- Purpose: to hold the pivot of a lifting crank away from a frame wall. The crank raises a mower deck.
- Datum: the inner face of the 3 mm wall, with distances inward.
- A 3 mm liner stands from 22 to 25 mm. It can be cut to let the part through and joined to it.
- A bronze bush carries the crank. Its end stands at 41.7 mm, and its outside is 16 mm.
- The crank is 6 mm thick with its middle at 45 mm and a 16.3 mm hole. This part must keep it from sliding toward the wall.
- One M10 bolt passes through wall, part and bush, and clamps them.
- Load: 2,000 N across the pivot, from an actuator, the deck and a tie rod.
- Wet, with grass and salt; 600 a year.

The bush's end sets the length at 41.7 mm, so the bolt clamps wall, boss and bush in one line while the crank stays free. I turn the boss from S235 bar, which gives square ends and welds easily.

The outside is 24 mm. That covers the crank's 16.3 mm hole by more than 3 mm all round and makes the end face its side stop. The 10.5 mm bore lets the M10 bolt through.

Welded to both wall and liner, the boss stands like a beam on two supports. The crank's load acts 20 mm beyond the liner: 2,000 × 20 = 40,000 N mm on a section modulus of 1,307 mm³, or 31 MPa. Welded to the wall alone, it would put its whole moment into 3 mm sheet.

Both outer edges have 0.5 mm chamfers. The working faces are masked when the frame is powder-coated.

CAD program (build123d, mm):

```python
"""Pivot boss."""

import cmath
import math
from functools import cache
from build123d import *

LEAD_IN = 0.5
PLAY = 0.3  # beside pivoting plates
WALL_Y = 310
WALL_T = 3
CRANK_Y, CRANK_T = 262, 6
BUSH_FLANGE_D = 24
BUSH_L = CRANK_T + 2 * PLAY
BOSS_L = WALL_Y - WALL_T - CRANK_Y - BUSH_L / 2
BOSS_BORE = 10.5


def xy(point):
    return point.real, point.imag


def turns(points, closed):
    """Each corner of a polygon with the way into it and the angle that it turns to the left."""
    spots = [complex(*p[:2]) for p in points]
    for i, spot in enumerate(spots):
        before, after = spot - spots[i - 1], spots[(i + 1) % len(spots)] - spot
        if not closed and i in (0, len(spots) - 1):
            before = after = after if i == 0 else before
        yield spot, before / abs(before), cmath.phase(after / before), (*points[i], 0)[2]


def trace(points, closed=True):
    """Lines through the points; a third number rounds that corner."""
    edges, ends = [], []
    for spot, way, turn, r in turns(points, closed):
        start = spot - way * r * math.tan(abs(turn) / 2)
        centre = start + way * 1j * math.copysign(r, turn)
        ends.append([centre + (start - centre) * cmath.rect(1, turn * f) for f in (0, 0.5, 1)])
    for i, (start, middle, end) in enumerate(ends):
        if (closed or i) and abs(start - ends[i - 1][2]) > 1e-6:
            edges.append(Edge.make_line(xy(ends[i - 1][2]), xy(start)))
        if abs(end - start) > 1e-6:
            edges.append(Edge.make_three_point_arc(xy(start), xy(middle), xy(end)))
    return Wire(edges)


def contour(points):
    face = Face(trace(points))
    return face if face.normal_at().Z > 0 else -face


def spin(profile, plane=Plane.XY, mode=Mode.ADD):
    """Revolves (radius, height) points about the plane's normal."""
    revolve(plane * (Plane.XZ * contour(profile)), Axis(plane.origin, plane.z_dir), mode=mode)


def make_spacer(length, hole=BOSS_BORE):
    with BuildPart() as part:
        r = BUSH_FLANGE_D / 2
        spin([(hole / 2, 0), (r - LEAD_IN, 0), (r, LEAD_IN), (r, length - LEAD_IN), (r - LEAD_IN, length), (hole / 2, length)])
    return part.part


@cache
def make_pivot_boss():
    return make_spacer(BOSS_L)


result = make_pivot_boss()
```
